The moving stem of a sprung suction cup, 1,200 a year. The top of its guide is z = 0, and sizes apply with the stem fully out.

- Guide: two bushes from z = -9 to -33, with a 6.06 mm bore once pressed in. A lip at z = -8, with a 6.5 mm bore, must stop the stem after 20 mm of travel.
- Spring: 8.8 mm inside and 10 mm outside, standing between z = -8 and z = 24.5.
- A washer held by an M3 x 6 screw stops the stem at z = -33.
- Cup: its base lies at z = 33.5 and its lip at 51.5. It snaps over a neck 8 mm wide and 3 mm high, under a button 11 mm wide and 2.5 mm high.
- Air enters the moving part from the side. A hose barb and a plug, each with a 4 mm M5 stud and a 7 x 0.5 mm gasket, sit opposite each other.
- Cups are knocked sideways in use.

I turn the stem from 12 mm hexagon bar. The hexagon stays as the head, 9 mm high, and two of its flats seal the gaskets without milling. Its width leaves 5 mm between the two studs, enough for the 4.6 mm air bore that comes down from the cup. One M5 cross hole makes both ports.

The rod is 5.95 mm, to run in the bushes with room for its anodised coat, and ends at z = -33 with an M3 thread for the stop screw. Under the head a shoulder 8.2 mm across and 12.5 mm long centres the spring and meets the guide's lip after exactly 20 mm.

A knock at the lip bends the rod where it leaves the bushes, 60.5 mm away. With a section modulus of 20.7 mm³, 7075 yields at about 500 x 20.7 / 60.5 = 170 N. The softer 6061 would yield at about 94 N.

CAD program (OpenSCAD, mm):

```openscad
// Plunger. The underside of its head lies at z = 0.

$fn = 96;

M3 = 3;
M3_PITCH = 0.5;
M3_DRILL = 2.5;
M5 = 5;
DRILL_POINT = 140;
THREAD_MOUTH = 0.2;
LEAD_IN = 0.4;
STROKE = 20;
WELL_DEPTH = 8;
LIP_T = 1;
BUSH_L = 12;
BUSH_COUNT = 2;
BUSH_SEAT_L = BUSH_COUNT * BUSH_L;
GUIDE_L = WELL_DEPTH + LIP_T + BUSH_SEAT_L;
ROD_D = 5.95;
SHOULDER_D = 8.2;  // the shoulder guides the spring and ends the stroke
STEM_HEX = 12;
STEM_HEAD_H = 9;
STEM_GAP = 24.5;
NECK_D = 8;
NECK_H = 3;
BUTTON_D = 11;
BUTTON_H = 2.5;
BUTTON_CHAMFER = 1;
AIR_BORE = 4.6;
AIR_MOUTH = 0.8;
STOP_THREAD = 6.5;
SPRING_L = STEM_GAP + WELL_DEPTH;
ROD_L = STEM_GAP + GUIDE_L;
SHOULDER_L = SPRING_L - STROKE;
eps = 0.01;

// A solid of revolution about Z, from its outline as [radius, z].
module turned(outline) {
    rotate_extrude() polygon(outline);
}

function point_length(d) = d / 2 / tan(DRILL_POINT / 2);

// A blind thread is drilled two and a half pitches deeper.
function drilled_depth(thread_depth, pitch) = thread_depth + 2.5 * pitch;

// A drilled hole from z = 0 down, with its point and a chamfered mouth.
module blind_hole(d, depth, mouth) {
    turned([[0, eps], [d / 2 + mouth + eps, eps], [d / 2, -mouth],
            [d / 2, -depth], [0, -depth - point_length(d)]]);
}

// A blind thread from z = 0 down.
module tapped_hole(d, pitch, drill, depth) {
    end = drilled_depth(depth, pitch);
    turned([[0, eps], [d / 2 + THREAD_MOUTH + eps, eps], [d / 2, -THREAD_MOUTH], [d / 2, -depth],
            [drill / 2, -depth], [drill / 2, -end], [0, -end - point_length(drill)]]);
}

// A hole from z = 0 down, chamfered at both mouths.
module through_hole(d, length, mouth) {
    turned([[0, eps], [d / 2 + mouth + eps, eps], [d / 2, -mouth], [d / 2, mouth - length],
            [d / 2 + mouth + eps, -length - eps], [0, -length - eps]]);
}

// A hexagon from z = 0 up with a flat toward +y, its corners turned off at 30 degrees.
module hexagon(across_flats, height) {
    flat = across_flats / 2;
    corner = across_flats / 2 / cos(30);
    drop = (corner - flat) * tan(30);
    intersection() {
        translate([0, 0, -eps]) cylinder(r = corner, h = height + 2 * eps, $fn = 6);
        turned([[0, 0], [flat, 0], [2 * corner - flat, 2 * drop],
                [2 * corner - flat, height - 2 * drop], [flat, height], [0, height]]);
    }
}

rod = ROD_D / 2;
neck = NECK_D / 2;
button = BUTTON_D / 2;
neck_top = STEM_HEAD_H + NECK_H;
tip = neck_top + BUTTON_H;

difference() {
    union() {
        hexagon(STEM_HEX, STEM_HEAD_H);
        turned([[0, eps], [SHOULDER_D / 2, eps], [SHOULDER_D / 2, -SHOULDER_L], [rod, -SHOULDER_L],
                [rod, LEAD_IN - ROD_L], [rod - LEAD_IN, -ROD_L], [0, -ROD_L]]);
        turned([[0, STEM_HEAD_H - eps], [neck, STEM_HEAD_H - eps], [neck, neck_top], [button, neck_top],
                [button, tip - BUTTON_CHAMFER], [button - BUTTON_CHAMFER, tip], [0, tip]]);
    }
    translate([0, 0, tip])
        blind_hole(AIR_BORE, tip - STEM_HEAD_H / 2, AIR_MOUTH);
    translate([0, STEM_HEX / 2, STEM_HEAD_H / 2]) rotate([-90, 0, 0])
        through_hole(M5, STEM_HEX, THREAD_MOUTH);
    translate([0, 0, -ROD_L]) rotate([180, 0, 0])
        tapped_hole(M3, M3_PITCH, M3_DRILL, STOP_THREAD);
}
```
